A bench steriliser weighs 68 kg with full tanks and a full load, and stands on four of these, which must keep it from sliding and hold the underside of its sheet base 20 mm above the bench. At each place the base offers one M5 thread, 2.8 mm long and square to the sheet; on an uneven bench two opposite feet may carry everything, 68 × 9.81 / 2 = 334 N each. Beside the rear left foot the head of one of the steam generator's screws hangs under the base, 8.5 mm across and 5 mm high; its axis is 15 mm to the right of the foot's thread and 7 mm in front of it. Spilt water and cleaning fluid reach them, no metal may touch the bench, and 6,000 are needed a year.

Grip on a wet bench and a load of 334 N ask for a solid rubber foot. EPDM stands water and cleaning fluid, and the foot is compression moulded in one piece.

It is 20 mm high and narrows from 32 mm at the bench to 22 mm at a straight neck, the top 5 mm under the base, so it draws out of the mould. The ring that touches the bench is about 26.5 mm across outside its 2 mm rounding and 13.9 mm inside: 334 N / 400 mm² = 0.8 MPa.

A recess 13 mm deep takes an M5 pan head and a 10 mm washer. Together they are 4.7 mm high, so the head stays 8.3 mm off the bench. The 7 mm of rubber above the recess is clamped between washer and base. The recess narrows to 13 mm at its floor, again for release, and a 5.5 mm hole passes the screw.

The neck makes room for the generator's screw at the rear left. That screw is √(15² + 7²) = 16.6 mm from the foot's axis, so its head begins 12.3 mm from there. A foot that widened to 38 mm under the base would reach 19 mm and overlap it by 6.7 mm. The neck reaches 11 mm, which leaves a gap of 1.3 mm whichever way the foot is turned. The foot is 12.3 mm from its axis only 3.9 mm below the head, so there is room for the rubber to give under load. Near the bench the rounded foot is 30.5 mm across and reaches 15.2 mm, which is 2.9 mm into the head's way from below. The rear left foot is therefore fitted after the generator's screw, and taken off before that screw is undone.

The neck carries 334 N on π/4 × (22² − 5.5²) = 356 mm², or 0.9 MPa. The narrowest section is at the recess's floor, 23.3 mm across outside and 13 mm inside: 334 N / 295 mm² = 1.1 MPa, which solid EPDM bears.

The model, in FreeCAD:

```python
"""Foot."""

import math

import FreeCAD as App
import Part
from FreeCAD import Vector

FLOOR = 20
NECK_D = 22
NECK_H = 5
FOOT_TIP = 32
M5 = 5.5

foot = Part.makeCone(FOOT_TIP / 2, NECK_D / 2, FLOOR - NECK_H)
foot = foot.makeFillet(2, [e for e in foot.Edges if e.CenterOfMass.z < 0.01])

# Clears the head of the generator's screw, whichever way the foot is turned.
neck = Part.makeCylinder(NECK_D / 2, NECK_H, Vector(0, 0, FLOOR - NECK_H))
foot = foot.fuse(neck)

# Drafted, 13 across at the tip.
pocket = Part.makeCone(13 / 2 + 13 * math.tan(math.radians(2)), 13 / 2, 13)
hole = Part.makeCylinder(M5 / 2, FLOOR)

result = foot.cut(pocket).cut(hole)
Part.show(result)
```
